- Forms the rear wall and ceiling of the slot through which a robot's lidar looks out, and hides the works behind.
- Datum: the robot's vertical axis and its deck's top face.
- Lidar: axis 100 mm ahead; body 77 mm across, 43 high; it scans between 24 and 41 mm. It needs at least 240 degrees of view.
- The slot's floor, 21 to 24 mm high, ends 0.4 mm short of a line that runs 52 mm ahead of the axis for 45 mm to each side, then straight to points 166 sideways and 37 behind. Round the lidar it has an opening 79 mm wide, which runs out through this rear edge.
- The body shell starts 45 mm up, with an inner radius of 169 mm that narrows to 167 at 47 mm up.
- M4 threads in the deck: 44 mm ahead on the middle line, and 100 to each side, 2 ahead. They are reached only from above.
- No load but its own weight; indoors. Stray reflections disturb the lidar.
- 100 a year.

The lidar should see dull black behind it, not cables or a shiny wall. I make wall, ceiling and feet as one piece in sintered black nylon, left matt. At 100 a year this needs no tool, and the angled wall with wells behind it prints as it is.

The wall is 2 mm thick and follows the floor's rear edge. It starts at 19 mm, below the floor's underside, so the joint shows no gap. Only behind the lidar, where the floor is open, does a slanting look still pass some millimetres under the wall. So as drawn it does not fully hide the works, and must change: for 45 mm to each side of the middle line the wall has to reach down to 3 mm above the deck, which still clears a cable tie that lies there. That leaves only the 1 mm gap round the lidar's body to look through. The wall's ends lie 137 mm behind the lidar's axis and 166 to the side, which leaves 180 + 2 x 39.5 = 259 degrees of view.

The 2 mm ceiling sits 45 mm up, 2 mm over the lidar, and its 166 mm radius stays inside the shell. Three round feet grow out of the wall's back. Each is a well 14 mm across with a 9 mm bore, open at the top, so an M4 head and its driver go straight down to a 2 mm floor.

The model, in build123d:

```python
"""Slot liner. z = 0 is the ground, 157 mm below the deck's top face; ahead is -y."""

from build123d import *

def mirrored(half):
    """A whole outline from its right half, which starts on the middle line."""
    return [(-u, v) for u, v in half[:0:-1]] + half


CLEAR = {2: 2.4, 2.9: 3.2, 3: 3.4, 3.5: 4.2, 4: 4.5, 5: 5.5, 6: 6.6, 10: 10.5}
SEAM = 0.4
SLOT_Z = (181, 202)
SLOT_R, SLOT_END = 173, 40
SLOT_BACK = [(0, -52), (45, -52), (166, 37)]  # the slot's back wall in plan
LINER_T, LINER_FEET = 2, [(-100, -2), (0, -44), (100, -2)]
PLATE_Z = 62
PLATE_T = 4
PLATE_TOP = PLATE_Z + PLATE_T
POST_L = 87
DECK_Z = PLATE_TOP + POST_L
DECK_TOP = DECK_Z + PLATE_T
CUT = Mode.SUBTRACT


def level(z):
    """Sketch plane (x, y) that extrudes up."""
    return Plane.XY.offset(z)


def rounds(plane, spots, d, length, mode=Mode.ADD):
    """Round bosses on a sketch plane."""
    with BuildSketch(plane) as circles:
        with Locations(*spots):
            Circle(d / 2)
    extrude(circles.sketch, length, dir=plane.z_dir, mode=mode)


def holes(plane, spots, d, depth):
    rounds(plane, spots, d, depth, CUT)


def pads(plane, spots, size, length, r=0, mode=Mode.ADD):
    """Rectangular pads on a sketch plane, with corners of radius r."""
    with BuildSketch(plane) as shapes:
        with Locations(*spots):
            RectangleRounded(*size, r) if r else Rectangle(*size)
    extrude(shapes.sketch, length, dir=plane.z_dir, mode=mode)


def pockets(plane, spots, size, depth, r=0):
    pads(plane, spots, size, depth, r, CUT)


def prism(plane, corners, length, r=0, mode=Mode.ADD):
    with BuildSketch(plane) as outline:
        Polygon(*corners, align=None)
        if r:
            fillet(outline.vertices(), r)
    extrude(outline.sketch, length, dir=plane.z_dir, mode=mode)


def turned(profile, mode=Mode.ADD):
    """A half section (radius, z), revolved about z."""
    with BuildSketch(Plane.XZ) as half:
        Polygon(*profile, align=None)
    revolve(half.sketch, Axis.Z, mode=mode)


def beside(line, by):
    """The corners of a line, moved sideways to its right."""
    ways = [Vector(b[1] - a[1], a[0] - b[0]).normalized() for a, b in zip(line, line[1:])]
    mitres = [(p + q) / (1 + p.dot(q)) for p, q in zip(ways[:1] + ways, ways + ways[-1:])]
    return [(u + by * m.X, v + by * m.Y) for (u, v), m in zip(line, mitres)]


MIDDLE = [(0, 0)]


def behind_slot(by=0):
    """Plan of all that lies behind the lidar slot's back wall."""
    wall = beside(mirrored(SLOT_BACK), by)
    return wall + [(wall[-1][0], 300), (wall[0][0], 300)]


t = LINER_T
with BuildPart() as liner:
    rounds(level(SLOT_Z[1]), MIDDLE, 2 * (SLOT_R - 7), t)
    prism(level(SLOT_Z[1]), behind_slot(-t / 2), t, mode=CUT)
    pockets(level(SLOT_Z[1]), [(0, SLOT_END + 97)], (400, 200), t)
    prism(level(SLOT_Z[0] - 5), behind_slot()[:-2] + behind_slot(-t)[-3::-1], SLOT_Z[1] - SLOT_Z[0] + 5 + t)
    turned([(SLOT_R - 7, SLOT_Z[1] - SEAM), (200, SLOT_Z[1] - SEAM), (200, 220), (SLOT_R - 7, 220)], CUT)
    rounds(level(DECK_TOP), LINER_FEET, 14, 36)
    holes(level(DECK_TOP), LINER_FEET, CLEAR[4] + 0.3, t)
    holes(level(DECK_TOP + t), LINER_FEET, 9, 36)

result = liner.part
```
